An idler gear in a robot's wrist meshes with two others, and its axis lies slightly off the line between theirs. Moving it toward that line closes both meshes. The fixed pin it turns on must allow this from outside, after the gears are shut in.

Lengths are from the floor of the gear room:

- Inner support: a blind hole of 8 mm, 10.5 mm deep.
- Outer support: an 8 mm hole in the cover from 28 to 35 mm, in line with the first. Before it there is a recess of 21 mm diameter from 26 mm.
- A sealing nut M8, 6.5 mm high, sits on the cover's outside at 35 mm.
- Needle cages of 10 mm bore run on the pin up to 25 mm.
- The idler must shift by at least 0.7 mm either way.
- Tooth forces at peak: 3.8 kN at 8 mm and 1.5 kN at 21 mm.
- Oil inside; 1,500 a year.

The pin is an eccentric: two 8 mm ends on one axis, and between them a 10 mm needle track 0.8 mm off it. Turning the pin swings the idler. The throw can't grow much, because the track must still cover the 8 mm end, and 0.8 mm leaves 0.2 mm there.

Needles run directly on the track, so the steel is case-hardened 16MnCr5. The piece is turned, the track in offset jaws, and then ground. The threaded end stays soft so that it doesn't crack.

If both tooth forces pulled the same way, the inner support would bear 2.8 kN and the track would bend with 36 Nm. That is 370 MPa at most, which the core stands.

A collar of 20 × 3 mm rests against the cover. The nut pulls it tight there, which locks the setting, and the nut's own ring seals the hole. The stem ends 2 mm past the nut, with a screwdriver slot across it in line with the throw.

If the thread ended at 35 mm, flush with the cover, its run-out would stop the nut before the collar is tight. So the full thread goes 1 mm further, to 34 mm, with a short run-out that ends by 32 mm. The plain stem from 28 to 32 mm still bears in the hole: the other 2.5 kN on 8 × 4 mm is about 80 MPa, which the cover's aluminium stands.

The part in FreeCAD (millimetres):

```python
"""Idler pin. Turned from outside until the meshes have their play; its nut then clamps the collar to the cover.
z runs outward along the axis of the two ends; the floor of the gear room is at z = 62."""

import FreeCAD as App
import Part
from FreeCAD import Vector

SNUG = 0.01
EDGE = 0.5

STEM_D = 8
SEAL_NUT = (13, 6.5)
CHEEK_FLOOR = 62
PIN_THROW = 0.8
PIN_COLLAR = (20, 87, 90)
PIN_SEAT = 97
LONG_CAGE_BORE = 10
STEM_OUT = SEAL_NUT[1] + 2
END_PLAY = 0.1
PIN_START = CHEEK_FLOOR - 10
PIN_END = PIN_SEAT + STEM_OUT


def revolved(points):
    """The solid turned about z from (radius, z) points."""
    line = [Vector(r, 0, z) for r, z in points]
    face = Part.Face(Part.makePolygon(line + line[:1]))
    return face.revolve(Vector(0, 0, 0), Vector(0, 0, 1), 360)


def setting_slot(z0):
    """Across the stem of an eccentric, in line with its throw."""
    length, width, depth = 12.5, 2.5, 2
    return Part.makeBox(length, width, depth, Vector(-length / 2, -width / 2, z0 - depth))


collar_d, collar_start, collar_end = PIN_COLLAR
inner_r = (STEM_D - SNUG) / 2
collar_r = collar_d / 2
outer_r = (STEM_D - 2 * SNUG) / 2

pin = revolved([
    (0, PIN_START),
    (inner_r - EDGE, PIN_START),
    (inner_r, PIN_START + EDGE),
    (inner_r, collar_start),
    (collar_r - EDGE, collar_start),
    (collar_r, collar_start + EDGE),
    (collar_r, collar_end - EDGE),
    (collar_r - EDGE, collar_end),
    (outer_r, collar_end),
    (outer_r, PIN_END - EDGE),
    (outer_r - EDGE, PIN_END),
    (0, PIN_END),
])

race_start = CHEEK_FLOOR + END_PLAY
race = Part.makeCylinder((LONG_CAGE_BORE - SNUG) / 2, collar_start - race_start, Vector(PIN_THROW, 0, race_start))

pin = pin.fuse(race).removeSplitter()
pin = pin.cut(setting_slot(PIN_END))

result = pin
Part.show(result)
```
